Two small bearings in an optical encoder are preloaded by a wave washer between their outer rings. The washer alone does not fill the space; we need the part that does.

The outer rings are 19 mm in diameter and sit in a 19.03 mm bore, with their facing sides 4 mm apart. Each has a flat land from 16.5 to 18.6 mm diameter. The inner rings turn, and reach 12.9 mm. The washer is 18.6 mm outside and 15.3 mm inside, and gives its 25 N when pressed to a height of 1 mm.

The part must pass that force squarely and slide in the bore during assembly. Loose particles would spoil the optics. Quantity: 3,000 a year.

Of the 4 mm between the rings the washer needs 1 mm, so the spacer is 3 mm long. This length sets the preload, and parallel faces spread it round the ring.

It is a plain sleeve, 18.9 mm outside, so it slides in the 19.03 mm bore yet stays nearly central. Its 16 mm bore puts the end face under the bearing's flat land and leaves 1.5 mm all round the turning inner rings. The edges are broken by 0.15 mm, enough to remove burrs while keeping most of the narrow face.

Turning from stainless 303 tube leaves little to cut. The steel needs no plating that could flake near the optics.

CAD program (FreeCAD, mm):

```python
"""Encoder spacer."""

import FreeCAD as App
import Part
from FreeCAD import Vector

LEAD_IN = 0.5
SPIGOT_PLAY = 0.1
ENCODER_BEARING = (10, 19, 5)  # 6800
SPACER_EDGE = 0.3
PRELOAD_BORE, PRELOAD_D, PRELOAD_L = 16, ENCODER_BEARING[1] - SPIGOT_PLAY, 3  # the spacer between the outer rings


def half_section(*corners):
    """The section of a round piece; each corner is (diameter, z)."""
    points = [Vector(d / 2, 0, z) for d, z in corners]
    return Part.Face(Part.makePolygon(points + points[:1]))


def sleeve_section(bore, outside, length, edge=LEAD_IN):
    e = 2 * edge
    return half_section((bore + e, 0), (outside - e, 0), (outside, edge), (outside, length - edge), (outside - e, length), (bore + e, length), (bore, length - edge), (bore, edge))


spacer = sleeve_section(PRELOAD_BORE, PRELOAD_D, PRELOAD_L, SPACER_EDGE / 2).revolve(Vector(0, 0, 0), Vector(0, 0, 1), 360)

result = spacer
Part.show(result)
```
